A small lift in a laboratory instrument runs on two upright rods, 3,000 a year in all. Datum: upper face of the lower flange, on the rod's axis, in mm.
- Lower flange: 2 thick, reamed hole 4.5, M3 × 8 screw from below, with thread-locking fluid.
- Upper flange: underside at 136, 2 thick, reamed hole 6.02.
- Both flanges belong to one bent sheet bracket, so their distance varies a little.
- The arm runs in sintered bronze bushes of 6.04 bore and 10 length, two to a rod, 17.8 between their middles. Stroke 60.
- The arm weighs 3.8 N, taken as acting 112.5 ahead of the rods; another 0.5 N acts up to 217.5 ahead.
- The rod must not loosen or turn, and must come out with a hand tool.

Sintered bronze bushes need a hard, smooth track, so the rod is cut from 6 mm hardened and ground shaft; only its ends are turned. The arm's moment, 3.8 × 112.5 + 0.5 × 217.5 = 536 N mm, gives 30 N between upper and lower bushes, or 15 N a rod. That bends it with at most 268 N mm: 13 MPa on 21 mm³.

The lower end has a 4.48 spigot and a flat shoulder. The spigot is 1.8 long, shorter than the flange is thick, so the screw clamps the shoulder and not the spigot. Friction there keeps the rod from turning, and thread-locking fluid of a removable grade keeps the screw from loosening. A hex key undoes it; soft-jawed pliers hold the rod if it turns along. The M3 thread is 9 deep, for the 7.8 that the screw enters.

The upper end is plain and only slides into its hole, because a second shoulder would strain the bracket. At 139 long it passes through and stands out by 1. The rod goes in from above, spigot first, so chamfers of 0.4 on the spigot and 0.2 on the shoulder's edge lead it in; the upper end's 0.4 only takes off the sharp edge.

The model, in CadQuery:

```python
"""Z rod."""

import cadquery as cq

FRAME_T = 2
COARSE, ROD_CHAMFER, ROD_TAPPED, ROD_DRILLED = {2: 0.4, 3: 0.5, 4: 0.7}, 0.4, 9, 12  # thread pitches, and the rods' ends
Z_SPIGOT = 4.5
SPIGOT_L = 1.8
ROD_PLAY = 0.02
ROD_OVER = FRAME_T + 1
Z_ROD_D = 6
Z_FOOT = 40
Z_HEAD = 176
Z_ROD_L = Z_HEAD - Z_FOOT + ROD_OVER


def turn(profile):
    """Revolves (radius, height) points about an upright axis."""
    return cq.Workplane("XZ").polyline(profile).close().revolve(360, (0, 0, 0), (0, 1, 0))


d = Z_ROD_D
length = Z_ROD_L
spigot = Z_SPIGOT
thread = 3

r, pilot, core, c = d / 2, (spigot - ROD_PLAY) / 2, (thread - COARSE[thread]) / 2, ROD_CHAMFER
bore = [(0, ROD_DRILLED + 0.36 * core), (core, ROD_DRILLED), (core, ROD_TAPPED), (thread / 2, ROD_TAPPED), (thread / 2, 0)]
rod = turn([
    *((u, depth - SPIGOT_L) for u, depth in bore),
    (pilot - c, -SPIGOT_L),
    (pilot, c - SPIGOT_L),
    (pilot, 0),
    (r - c / 2, 0),
    (r, c / 2),
    (r, length - c),
    (r - c, length),
    (0, length),
])

result = rod
```
